A worm gear motor that turns a rover's solar panel has to hang from two posts, and the panel's turn has to end at ±170° from straight ahead; one part should do both, ten times a year. From the motor shaft's axis, x toward the swivel's axis 49 mm ahead, the posts have M3 threads at (0, 14) and (-16, -14), and the motor's M2 screws come up at (±6, -12) and end 3 mm above the posts' tops. Above those tops the 10 mm hub of the pinion starts at 3.6 mm; a 70 mm bearing surrounds the swivel's axis, and a 3 mm pin on the gear, at 37.3 mm radius, reaches down to 0.1 mm and arrives with 2.7 N m.

Only 3.6 mm lie between the posts and the turning pinion, so the bracket is a flat plate: 3.04 mm aluminium 5052-H32, laser cut. It leaves 0.56 mm under the pinion's hub and gives the M2 motor screws 3 mm of thread, more than seven turns.

The post screws are M3 and countersunk. A 6.5 mm hole clears the motor's shaft.

The plate's front edge carries a tab that serves as the end stop. It is 10 mm wide, so the pin touches one flank at +170° and the other at -170°. It ends 35.5 mm from the swivel's axis, 0.5 mm off the bearing, and so reaches 1.2 mm past the pin's middle. The drive's 2.7 N m makes 72 N there, which the short tab takes without a rib.

The part in CadQuery (millimetres):

```python
"""Swivel bracket. The gear's pin meets its tab at both ends of the swivel's range."""

import math
import cadquery as cq

BRACKET_T = 3.04
CLEAR = {1.6: 1.8, 2: 2.2, 2.5: 2.9, 3: 3.4, 4: 4.5, 5: 5.5}
SUNK_HEAD = 2.24
WORM_SCREWS = [(-6, -12), (6, -12)]
SWIVEL_MODULE = 1
SWIVEL_TEETH = 84
SWIVEL_PINION_TEETH = 14
SWIVEL_RANGE = 170
BRACKET_SCREWS = [(0, 14), (-16, -14)]
SWIVEL_PIN_R = 37.3
SWIVEL_PIN_D = 3


def polar(r, angle, centre=(0, 0)):
    return (centre[0] + r * math.cos(math.radians(angle)), centre[1] + r * math.sin(math.radians(angle)))


SWIVEL_MOTOR = (-SWIVEL_MODULE * (SWIVEL_TEETH + SWIVEL_PINION_TEETH) / 2, 0)


def panel_of(x0, x1, y0, y1):
    return cq.Workplane("XY").moveTo(x0, y0).lineTo(x1, y0).lineTo(x1, y1).lineTo(x0, y1).close()


def sunk_hole(body, points, d):
    """At each point, the hole of an ISO 10642 screw."""
    return body.pushPoints(points).cskHole(CLEAR[d], SUNK_HEAD * d, 90)


tab_x, tab = -SWIVEL_MOTOR[0] - SWIVEL_PIN_R + 1.8, polar(SWIVEL_PIN_R, SWIVEL_RANGE)[1] - SWIVEL_PIN_D / 2
bracket = (
    cq.Workplane("XY")
    .polyline([(-22, -20), (9, -20), (9, 20), (-9, 20), (-22, -8)])
    .close()
    .extrude(BRACKET_T)
    .edges("|Z")
    .fillet(4)
    .union(panel_of(0, tab_x, -tab, tab).extrude(BRACKET_T))
    .faces(">Z")
    .workplane(origin=(0, 0, BRACKET_T))
    .pushPoints([(0, 0)])
    .hole(6.5)
    .pushPoints(WORM_SCREWS)
    .hole(2)
)
bracket = sunk_hole(bracket, BRACKET_SCREWS, 3)

result = bracket
```
